Needed: the wall that closes the outboard side of a toy robot's gear train and carries the middle wheel's shaft. 40,000 a year, for dry indoor use.

Take the shaft's axis at your inboard face as datum, x along the robot, y up, z outward. The shaft is 3 mm across, turns at 200 rpm and runs on out to a wheel whose rim is at z = 40.3; the wheel's stem begins at z = 11.3. When a hand leans on the robot, the shaft presses up on you with 26 N. A loose tube on the shaft, 4.8 across, ends at z = -0.15.

Two gears turn at (±15.5, 0) on 2.6 mm stub axles. Their shoulders are at z = -1.95 and the stubs end at z = 1.75. They must not jump out when someone tugs a wheel. The deck above has its underside at y = 25.5. Two channels in it, 11.1 mm wide about x = ±13.8 and open outboard, let you up to y = 26.3 and stop you at z = 0. In them 3 mm tapping screws come down at x = ±13.8, z = 5.1.

A flat ABS wall of 1.8 mm, 39 mm wide, reaches from the deck to just below the axles, which leaves the gears in view underneath.

The shaft needs more length than the wall gives. A drafted boss adds 3 mm on the outboard side, where there is room before the wheel's stem. Between its lead-ins the bore bears over 4.2 mm, where 26 N is 26 / (3 x 4.2) = 2.1 N/mm², so bare ABS will do. The bore is 3.15 mm with a lead-in at both ends.

For the stubs, bosses stand 1.8 mm inward. They stop 0.15 mm short of the gears' shoulders and make each bearing 3.6 mm long, so the plate must bend well outward before a stub comes free.

Two half-round feet, 11 mm wide, slide into the deck's channels and carry its screws in 2.4 mm cored holes. Gussets 18 mm long brace them down the wall. One slide forms both feet.

The part in CadQuery (millimetres):

```python
"""Outer plate."""

import math
import cadquery as cq

AXLE_Z = 17.5
MODULE = 0.5
SMALL_TEETH = 18
WHEEL_TEETH = 44
BLUE_X = MODULE * (SMALL_TEETH + WHEEL_TEETH) / 2
SHAFT_D = 3
STUB_D = 2.6
STUB_BOSS_D, STUB_BOSS = 5, 1.8  # bosses on the inboard face keep the stubs in their bearings when a wheel is tugged
BORE_PLAY = 0.15
LEAD_IN = 0.3
DRAFT = 1
WALL = 1.8
PLATE_WIDE, PLATE_UP, PLATE_DOWN, PLATE_R = 39, 24, 4.6, 3
BOSS_D = 6
BOSS_LONG = 3
FOOT_X, FOOT_OFF = 13.8, 3.3
FOOT_WIDE, FOOT_BOSS_D, FOOT_BOSS_LONG = 11, 6, 6.2
GUSSET_X, GUSSET_THICK, GUSSET_HIGH = 3.5, 1.3, 3
PILOT_D = 2.4
DECK_Z = 43
CHANNEL = 0.8
FOOT_UP, FOOT_REACH = DECK_Z + CHANNEL - AXLE_Z, FOOT_OFF + FOOT_BOSS_D / 2 + 0.3


def bore(d, z0, z1, lead=LEAD_IN):
    """A hole along z with a lead-in at both mouths."""
    r = d / 2
    return (
        cq.Workplane("XZ")
        .polyline([(0, z0), (r + lead, z0), (r, z0 + lead), (r, z1 - lead), (r + lead, z1), (0, z1)])
        .close()
        .revolve(360, (0, 0), (0, 1))
    )


def pilot(d, long, lead=LEAD_IN):
    """A cored hole with a lead-in, down along y from its mouth at y = 0."""
    r = d / 2
    return (
        cq.Workplane("XY")
        .polyline([(0, 0), (r + lead, 0), (r, -lead), (r, -long), (0, -long)])
        .close()
        .revolve(360, (0, 0), (0, 1))
    )


def foot(gusset_long):
    """A screw foot: a half-round flange, a boss under it and two gussets."""
    slope = math.tan(math.radians(DRAFT))
    half = FOOT_WIDE / 2
    top = cq.Workplane("XZ", origin=(0, FOOT_UP, 0))
    flange = (
        top.moveTo(0.3 - half, WALL + 1.5)
        .lineTo(-half, WALL)
        .lineTo(-half, 0)
        .lineTo(half, 0)
        .lineTo(half, WALL)
        .lineTo(half - 0.3, WALL + 1.5)
        .threePointArc((0, WALL + FOOT_REACH), (0.3 - half, WALL + 1.5))
        .close()
        .extrude(FOOT_UP - PLATE_UP)
    )
    boss = top.center(0, WALL + FOOT_OFF).circle(FOOT_BOSS_D / 2).extrude(FOOT_BOSS_LONG)
    web = (
        cq.Workplane("XZ", origin=(0, FOOT_UP, 0))
        .polyline([
            (-GUSSET_X, 0),
            (GUSSET_X, 0),
            (GUSSET_X, WALL + 2),
            (FOOT_BOSS_D / 2 - 0.1, WALL + FOOT_OFF),
            (-FOOT_BOSS_D / 2 + 0.1, WALL + FOOT_OFF),
            (-GUSSET_X, WALL + 2),
        ])
        .close()
        .extrude(FOOT_BOSS_LONG)
    )
    under_boss = FOOT_UP - FOOT_BOSS_LONG
    wedge = (
        cq.Workplane("YZ")
        .polyline([
            (under_boss, WALL),
            (under_boss + 2 * slope * FOOT_REACH, WALL + FOOT_REACH),
            (under_boss, WALL + FOOT_REACH),
        ])
        .close()
        .extrude(FOOT_WIDE, both=True)
    )
    body = flange.union(boss).union(web).cut(wedge)
    for way in (-1, 1):
        gusset = (
            cq.Workplane("YZ", origin=(way * GUSSET_X, FOOT_UP - 1, 0))
            .polyline([
                (0, 0.5),
                (-gusset_long, 0.5),
                (-gusset_long, WALL + 0.3),
                (-1, WALL + GUSSET_HIGH),
                (0, WALL + GUSSET_HIGH),
            ])
            .close()
            .extrude(GUSSET_THICK / 2, both=True)
        )
        body = body.union(gusset)
    return body.cut(pilot(PILOT_D, FOOT_BOSS_LONG).translate((0, FOOT_UP, WALL + FOOT_OFF)))


def bearing_boss(long=BOSS_LONG):
    return cq.Workplane("XY", origin=(0, 0, WALL)).circle(BOSS_D / 2).extrude(long, taper=DRAFT)


p = (
    cq.Workplane("XY", origin=(0, -PLATE_DOWN, 0))
    .box(PLATE_WIDE, PLATE_DOWN + PLATE_UP, WALL, centered=(True, False, False))
    .edges("|Z and <Y")
    .fillet(PLATE_R)
)
for x in (-FOOT_X, FOOT_X):
    p = p.union(foot(18).translate((x, 0, 0)))
p = p.union(bearing_boss())
p = p.cut(bore(SHAFT_D + BORE_PLAY, 0, WALL + BOSS_LONG))
for x in (-BLUE_X, BLUE_X):
    p = p.union(cq.Workplane("XY").center(x, 0).circle(STUB_BOSS_D / 2).extrude(-STUB_BOSS))
    p = p.cut(bore(STUB_D + BORE_PLAY, -STUB_BOSS, WALL, 0.2).translate((x, 0, 0)))

result = p
```
